This hub joins a steered wheel of a model truck to its 5 mm stub axle. Distances run outward from the outer bearing's face.
- Bearing: only its inner ring, 6.9 mm across, may be touched.
- Axle: a 2 mm hardened pin, 12 mm long, crosses it at 2.5 mm. A flat 0.5 mm deep lies at 8.5 to 14.5 mm.
- Wheel: the rim's web at 1 to 4 mm and a trim disc at 4 to 5 mm, both with a 13.2 mm centre hole and three 3.4 mm holes on an 11.3 mm radius. The M3 screws there have 5.4 mm heads on the outside.
- The rim is a 51 mm well around the hub, and the wheel must come off with a hand key.
- Torque 5 N m with the wheel wedged.
- Grit and short grass, in the dry.
- Four a year.

A set screw alone would have to grip with 5 N m / 2.5 mm = 2,000 N, more than an M3 can hold. So the cross pin drives the hub through a 2.1 mm slot, 3.8 mm deep, in the back of the spigot. The pin bears on 3.5 mm at each end, about 85 MPa, which 6061-T6 takes. The spigot is 13 mm across, so the rim's hole closes round it and the pin can't slide out.

The hub is turned from bar and reamed to 5 mm. A 6.8 mm nose, 0.5 mm long, touches only the bearing's inner ring. The flange starts at 5 mm, against the trim disc, and is 30 mm across and 3 mm thick.

Outside it, a 16.5 mm boss just clears the screw heads. An M3 set screw through the boss at 11.5 mm meets the axle's flat and only keeps the wheel on. It sits 1.2 mm below the boss's surface, which leaves the key room to swing inside the well.

The model, in OpenSCAD:

```openscad
// Hub flange.

$fn = 96;

M3 = 3;
M3_CLEAR = 3.4;
SHAFT_D = 5;
NOSE_D = 6.8;
NOSE_L = 0.5;
EDGE = 0.3;
BEARING_W = 5;
THIN = 1;
KINGPIN_Y = 64;
YOKE_L = 12;
KNUCKLE_L = YOKE_L + 2 * BEARING_W + 1;
WEB_Y = 88;
WEB_T = 3;
FLANGE_D = 30;
FLANGE_T = 3;
BOSS_D = 16.5;
BOSS_L = 7;
BOLT_R = 11.3;
SPIGOT_D = 13;
DRIVE_SLOT = [2.1, 3.8];  // width, depth
HUB_Y = KINGPIN_Y + KNUCKLE_L;
FLANGE_Z = WEB_Y + WEB_T + THIN - HUB_Y;
BOSS_Z = FLANGE_Z + FLANGE_T;
HUB_L = BOSS_Z + BOSS_L;
HUB_SCREW = HUB_L - BOSS_L / 2;
LEAD = 0.2;  // chamfer at both ends of the bore
eps = 0.01;

// The stepped hub with its bore, both ends chamfered.
module turned() {
    r = SHAFT_D / 2;
    rotate_extrude()
        polygon([
            [NOSE_D / 2 - EDGE, 0],
            [NOSE_D / 2, EDGE],
            [NOSE_D / 2, NOSE_L],
            [SPIGOT_D / 2, NOSE_L],
            [SPIGOT_D / 2, FLANGE_Z],
            [FLANGE_D / 2, FLANGE_Z],
            [FLANGE_D / 2, BOSS_Z],
            [BOSS_D / 2, BOSS_Z],
            [BOSS_D / 2, HUB_L - EDGE],
            [BOSS_D / 2 - EDGE, HUB_L],
            [r + LEAD, HUB_L],
            [r, HUB_L - LEAD],
            [r, LEAD],
            [r + LEAD, 0]
        ]);
}

module bolt_circle(d) {
    for (angle = [60, 180, 300])
        rotate([0, 0, angle])
            translate([BOLT_R, 0, 0])
                cylinder(d = d, h = HUB_SCREW);
}

difference() {
    turned();

    bolt_circle(M3_CLEAR);

    // Set screw, through one side of the boss
    translate([0, 0, HUB_SCREW])
        rotate([0, 90, 0])
            cylinder(d = M3, h = BOSS_D);

    // Drive slot across the spigot
    translate([-SPIGOT_D, -DRIVE_SLOT[0] / 2, -eps])
        cube([2 * SPIGOT_D, DRIVE_SLOT[0], DRIVE_SLOT[1] + eps]);
}
```
